- Clamps a drone's landing-gear tube up against a bracket on the body.
- Datum: the tube's axis. The tube is 45 mm in diameter, of 6061-T6 with a 1.2 mm wall, and must not be drilled.
- The bracket is 14 mm thick along the tube and 84 mm wide. Its half of the seat ends 0.5 mm above the axis.
- The bracket has M6 threads at 34 mm on either side of the axis, open downwards, 14 mm deep.
- Worst load: the aircraft rests on one skid, and the far clamp is pulled down with 1.7 kN.
- Rain, grit and vibration.
- The crew's mechanic must be able to take the tube off.
- 400 a year.

The cap is a half-ring with two ears, milled from 14 mm 6061-T6 plate to match the bracket's thickness. Its seat also stops 0.5 mm short of the axis. The 1 mm gap between the halves lets the screws squeeze the tube before the ears can meet.

Each M6 screw takes half the pull, about 870 N. The ears are 11.5 mm thick. The screw stands 8.5 mm outside the ring's middle line, so the ear bends with 7.4 N m. The ring is 6 mm thick round the tube; its 84 mm³ would see 88 MPa if it took all of this. Fillets of 4.5 mm carry it into the ears. They end 28.6 mm from the axis, 0.4 mm short of the 10 mm screw heads, which reach in to 29 mm. Fillets of 6.5 mm would end at 29.7 mm, and the heads would stand on them by 0.7 mm.

The screws' own tension bends the ring more than the pull does. Tightened to 2 N m (torque factor 0.2), each screw pulls with 1.7 kN, twice its share of the load. That is 14 N m and 169 MPa in the ring, against a yield of about 276 MPa, and about 100 MPa round the tube's thin wall. A usual 8 N m for M6 would make it 6.7 kN and 675 MPa, and the cap would bend for good. The screws must be tightened to 2 N m with a torque wrench, and no further.

The whole outline is cut from one side of the plate. Only the two 6.6 mm screw holes run the other way, and those are drilled in a jig. The skids join this tube to the one at the other end of the aircraft, which keeps both from turning. Friction alone holds the tube from sliding endways, so the screws need thread lock.

CAD program (FreeCAD, mm):

```python
"""Skid cap. Drawn lying on its side: the tube's axis is z, and the bracket lies toward +y, which is up on the aircraft."""

import FreeCAD as App
import Part
from FreeCAD import Vector

GEAR_D = 45
SADDLE_W, SADDLE_T, SADDLE_SCREW, SADDLE_GAP, SKID_CAP_H = 84, 14, 34, 0.5, 12
BOTH = (1, -1)


def both(values):
    return [s * v for v in values for s in BOTH]


def bores(points, way, diameter, depth):
    """Holes that start at the points and run along the way."""
    return [Part.makeCylinder(diameter / 2, depth, Vector(*p), Vector(*way)) for p in points]


def make_skid_cap():
    base = Vector(0, 0, -SADDLE_T / 2)
    cap = Part.makeCylinder(GEAR_D / 2 + 6, SADDLE_T, base)
    cap = cap.fuse(Part.makeBox(SADDLE_W, 2 * SKID_CAP_H, SADDLE_T, base + Vector(-SADDLE_W / 2, -SKID_CAP_H, 0)))
    cap = cap.removeSplitter()
    corners = [
        e for e in cap.Edges
        if e.BoundBox.ZLength > SADDLE_T - 0.01
        and abs(abs(e.CenterOfMass.y) - SKID_CAP_H) < 0.01
        and abs(e.CenterOfMass.x) < SADDLE_W / 2 - 1
    ]
    cap = cap.makeFillet(4.5, corners)  # they end 0.4 short of the screws' heads
    cap = cap.cut(Part.makeCylinder(GEAR_D / 2, SADDLE_T, base))
    cap = cap.cut(Part.makeBox(2 * SADDLE_W, 2 * GEAR_D, SADDLE_T, base + Vector(-SADDLE_W, -SADDLE_GAP, 0)))
    for bore in bores([(x, 0, 0) for x in both([SADDLE_SCREW])], (0, -1, 0), 6.6, SKID_CAP_H + 1):
        cap = cap.cut(bore)
    return cap


result = make_skid_cap()
Part.show(result)
```
